Where the hand-turned spindle of a cross slide leaves its carriage, something must guide it and take its thrust, about 230 N either way. The side plate is 4.76 mm thick, with a 20.3 mm hole and two M5 threads 17 mm either side of it. From the plate's outer face, the 9.97 mm steel journal runs from a 15.9 mm shoulder 20 mm inside to a handwheel hub, 24 mm across, 18.2 mm outside. It turns slowly and seldom, among flux dust, and nobody will oil it. The yearly need is 200.

Slow turning on a steel journal without oil suits plain brass, so the boss is its own bearing and needs no bush. It is turned from C360 bar, reamed, and drilled for two screws.

The bore is 10.03 mm, 0.06 mm over the journal, and 38 mm long, which keeps the spindle straight although only this end is held in the plate.

Both ends take thrust. The inner end meets the spindle's shoulder, and the outer end stops 0.2 mm short of the handwheel's hub, which is the slide's end play. On the shoulder, 230 N over the 78 mm² left between the broken edges is 3 MPa.

A 20 mm spigot centres the boss in the plate. The 46 mm flange is 4 mm thick and gives the M5 heads their seat. Outside it the hub narrows to 22 mm, which leaves room for those heads.

CAD program (OpenSCAD, mm):

```openscad
// Shaft boss. Carries the cross slide's screw.

$fn = 96;

CLEAR_5 = 5.5;
BOSS_HUB = 18;
BOSS_SPIGOT = 20;
BOSS_FLANGE = 4;
BOSS_PCD = 34;
JOURNAL = 10;

hub_d = 22;
flange_d = 46;
bore_d = JOURNAL + 0.03;
edge = 0.5;
eps = 0.01;

// Half the section of a turned piece, with its edges broken.
module section() {
    bore_r = bore_d / 2;
    spigot_r = BOSS_SPIGOT / 2;
    flange_r = flange_d / 2;
    hub_r = hub_d / 2;

    polygon([
        // spigot
        [bore_r + edge, -BOSS_SPIGOT],
        [spigot_r - edge, -BOSS_SPIGOT],
        [spigot_r, -BOSS_SPIGOT + edge],
        [spigot_r, 0],
        // flange
        [flange_r - edge, 0],
        [flange_r, edge],
        [flange_r, BOSS_FLANGE - edge],
        [flange_r - edge, BOSS_FLANGE],
        // hub
        [hub_r, BOSS_FLANGE],
        [hub_r, BOSS_HUB - edge],
        [hub_r - edge, BOSS_HUB],
        // bore
        [bore_r + edge, BOSS_HUB],
        [bore_r, BOSS_HUB - edge],
        [bore_r, -BOSS_SPIGOT + edge]
    ]);
}

difference() {
    rotate_extrude() section();

    for (x = [-BOSS_PCD / 2, BOSS_PCD / 2])
        translate([x, 0, -eps])
            cylinder(d = CLEAR_5, h = BOSS_FLANGE + 2 * eps);
}
```
